On the drive side of a chip conveyor's hood, one rail above and one below the head shaft's sliding bearing hold its guide bars and carry the chain guard's backplate; 400 a year. From the discharge end and the hood's wall: the bearing unit, with its grease nipple, moves between 121 and 281.5 mm and reaches 39.8 mm out; the 10 mm wide guide bars end 46.5 mm from the shaft's axis; a cap closes the frame at 117 mm with one M5 screw per rail; the plate for the take-up screw stands at 344 mm; and the backplate has M5 screws at 144.5 and 244.5 mm. With 120 N m on the shaft the belt pulls each rail lengthwise with up to 1.6 kN, and on the upper one the bearing pushes up with 2.0 kN while an 8 mm thick motor post pushes down with 3.3 kN, both 20 mm from the wall.

Each rail is a length of 40 × 8 mm S235 flat bar with one edge welded to the hood. Sawn to 227 mm, it fills the space between the cap and the take-up screw's plate. Its 40 mm width just covers the bearing, so the backplate can lie flat on the outer edges.

That edge has two blind M5 threads, 10 mm deep, at 27.5 and 127.5 mm from the head end. The end itself has one, 13 mm deep, for the cap. In 8 mm bar an M5 thread leaves 1.5 mm on each side.

The upper rail is loaded most. Even without the bearing's counter-push, the post's load, spread at 45° from its 8 mm, bends 48 mm of rail: 3,300 × 20/(48 × 8²/6) = 129 MPa. The belt's pull adds 1,600/(40 × 8) = 5 MPa.

The threads are tapped in a jig and masked when the hood is painted.

The model, in OpenSCAD:

```openscad
// Guard rail. The rail of the drive side, tapped in its edge for the guard's backplate.

$fn = 96;
eps = 0.01;

CORE = [[5, 4.2], [8, 6.8]];  // tap drills
HEAD_Y = 194.5;
RAIL_W = 40;
RAIL_T = 8;
RAIL_Y0 = 117;
RAIL_Y1 = 344;
RAIL_L = RAIL_Y1 - RAIL_Y0;
// depths of the blind M5 holes in the rails, and of the drill beyond any thread
CAP_THREAD = 13;
BACK_THREAD = 10;
THREAD_RUN_OUT = 4;
BACK_SCREW_SPAN = 100;
BACK_SCREW_YS = [HEAD_Y - BACK_SCREW_SPAN / 2, HEAD_Y + BACK_SCREW_SPAN / 2];

// Origin: middle of its head end, which is tapped for the cap.
module plain_rail() {
    difference() {
        translate([-RAIL_W / 2, 0, -RAIL_T / 2])
            cube([RAIL_W, RAIL_L, RAIL_T]);
        rotate([90, 0, 0])
            blind_thread(5, CAP_THREAD);
    }
}

// The room of a blind tapped hole.
module blind_thread(d, depth) {
    core = lookup(d, CORE);
    drilled = depth + THREAD_RUN_OUT;
    rotate_extrude()
        polygon([
            [0, -drilled - 0.3 * core],
            [core / 2, -drilled],
            [core / 2, -depth],
            [d / 2, -depth],
            [d / 2, eps],
            [0, eps]
        ]);
}

// Turns a screw so that its head points to that side.
function outward(side) = [0, 90 * side, 0];

difference() {
    plain_rail();
    for (y = BACK_SCREW_YS)
        translate([-RAIL_W / 2, y - RAIL_Y0, 0])
            rotate(outward(-1))
                blind_thread(5, BACK_THREAD);
}
```
